- A carriage drives itself along a beam by a pinion that runs on this part.
- Pinion: module 1.5, 20 teeth, 20 degrees, upright axis. Its teeth lie 12 to 32 mm above the beam's flat top.
- The pinion's axis is 15 mm behind the pitch line and travels 1,100 mm.
- Force along the beam: 500 N rated, 650 N peak, at up to 2 m/min.
- In front, a guide rail's base ends 35 mm from the pitch line. The carriage's blocks on that rail pass 32.5 mm from the pitch line, from 13 mm above the beam upward. Above, 45 mm is free over the beam.
- The beam's top is 7 mm thick and can be tapped from above only. Its flat ends 6 mm in front of the pitch line.
- Grinding dust; greased by hand. 60 needed a year.

The pinion fixes module and angle; length, section and fixing are mine. The stroke covers 1,100/4.71 = 233 teeth. I cut 254, 1,197 mm in all, so that the pinion stays fully in mesh at both ends with nearly 50 mm to spare.

Bright C45 square bar, 30 × 30 mm, needs no other machining on its seat. It reaches 28.5 mm in front of the pitch line, 4 mm short of the passing blocks, and 18 mm of the pinion's teeth bear on it. At peak, 650 × 2.9/(18 × 1.5) = 70 MPa at the tooth root, so it stays unhardened.

Six M6 screws 220 mm apart go down into the beam. Their counterbores are 8 mm deep and sink the heads. They sit 19 mm from the pitch line, which keeps 11 mm of metal behind the teeth. The holes come first, then the teeth. Cutting one side of a drawn bar bows it, so the rack is pressed straight last.

The model, in CadQuery:

```python
"""Rack."""

import math
import cadquery as cq

CLEAR = {3: 3.4, 4: 4.5, 5: 5.5, 6: 6.6, 8: 9, 10: 11, 12: 13.5, 16: 17.5}
SINK = {3: 6, 4: 8, 5: 9.5, 6: 11, 8: 14, 10: 17, 12: 20, 16: 25}
RACK_MODULE = 1.5
RACK_TEETH = 254
RACK_SIDE = 30
RACK_PITCH = math.pi * RACK_MODULE
RACK_L = RACK_TEETH * RACK_PITCH
RACK_SCREWS = [(x, -19) for x in range(48, 1200, 220)]
BACKLASH = 0.15


half_gap = lambda y: (RACK_PITCH / 2 + BACKLASH) / 2 + y * math.tan(math.radians(20))
tip, root, back = RACK_MODULE, -1.25 * RACK_MODULE, RACK_MODULE - RACK_SIDE
gap = [(-half_gap(tip), tip), (-half_gap(root), root), (half_gap(root), root), (half_gap(tip), tip)]
teeth = [((k + 0.5) * RACK_PITCH + x, y) for k in range(RACK_TEETH) for x, y in gap]

result = (
    cq.Workplane("XY")
    .polyline([(0, back), (0, tip), *teeth, (RACK_L, tip), (RACK_L, back)])
    .close()
    .extrude(RACK_SIDE)
    .faces(">Z")
    .workplane(origin=(0, 0, 0))
    .pushPoints(RACK_SCREWS)
    .cboreHole(CLEAR[6], SINK[6], 8)
)
```
